A guard for the inlet of a small fan, which sits behind a handle where fingers reach in.

- Fan: 38 mm square frame, 36 mm bore, 20 mm hub. It shares two M3 screws with the guard, at (15, 15) and (−15, −15) mm from its axis.
- The fan and guard sit in a pocket 38.4 mm square.
- Air: 2.3 l/s at up to 40 °C, drawn through the guard.
- Nothing thicker than 5 mm may pass.
- Load: a fingertip's push; the fan's vibration.
- 6,000 a year.

Openings of 4.8 mm square keep out a 5 mm rod. At 5.8 mm pitch the webs are 1 mm wide, and the 32 openings centred within the fan's bore give 720 mm². The hub lies behind 213 mm² of this and the fan's frame behind 46 mm², which leaves about 460 mm² over the blades. At 2.3 l/s the air passes there at 5 m/s.

Steel 0.76 mm thick is thinner than its webs, which a punch needs to cut them cleanly. A moulded guard would need thicker bars and lose open area.

The outline is the fan's own, 38 mm square with 3 mm corners, 0.2 mm clear of the pocket on each side. Two 3.6 mm holes take the fan's screws, so the guard needs no fixings of its own.

6,000 a year carry a progressive die. It pierces the openings at two stations, like the two colours of a chessboard, so that neighbouring punches have room. The blanks are tumbled and blackened.

The part in FreeCAD (millimetres):

```python
"""Grille."""

import math

import FreeCAD as App
import Part
from FreeCAD import Vector

CLEAR = {3: 3.6, 4: 4.8}  # coarse clearance holes for M3 and M4
FAN_S = 38
FAN_P = 30
FAN_BORE = 36
FAN_SCREWS = [(FAN_P / 2, FAN_P / 2), (-FAN_P / 2, -FAN_P / 2)]
GRILLE_T, GRILLE_HOLE, GRILLE_PITCH = 0.76, 4.8, 5.8


def rounded_square(x, y, size, radius):
    box = Part.makeBox(size, size, GRILLE_T, Vector(x - size / 2, y - size / 2, 0))
    upright = [e for e in box.Edges if abs(e.tangentAt(e.FirstParameter).z) > 0.5]
    return box.makeFillet(radius, upright)


spots = [((i - 2.5) * GRILLE_PITCH, (j - 2.5) * GRILLE_PITCH) for i in range(6) for j in range(6)]
holes = [
    rounded_square(x, y, GRILLE_HOLE, 0.8)
    for x, y in spots
    if math.hypot(x, y) < FAN_BORE / 2
]
screws = [Part.makeCylinder(CLEAR[3] / 2, GRILLE_T, Vector(x, y, 0)) for x, y in FAN_SCREWS]
grille = rounded_square(0, 0, FAN_S, 3).cut(holes + screws)

result = grille
Part.show(result)
```
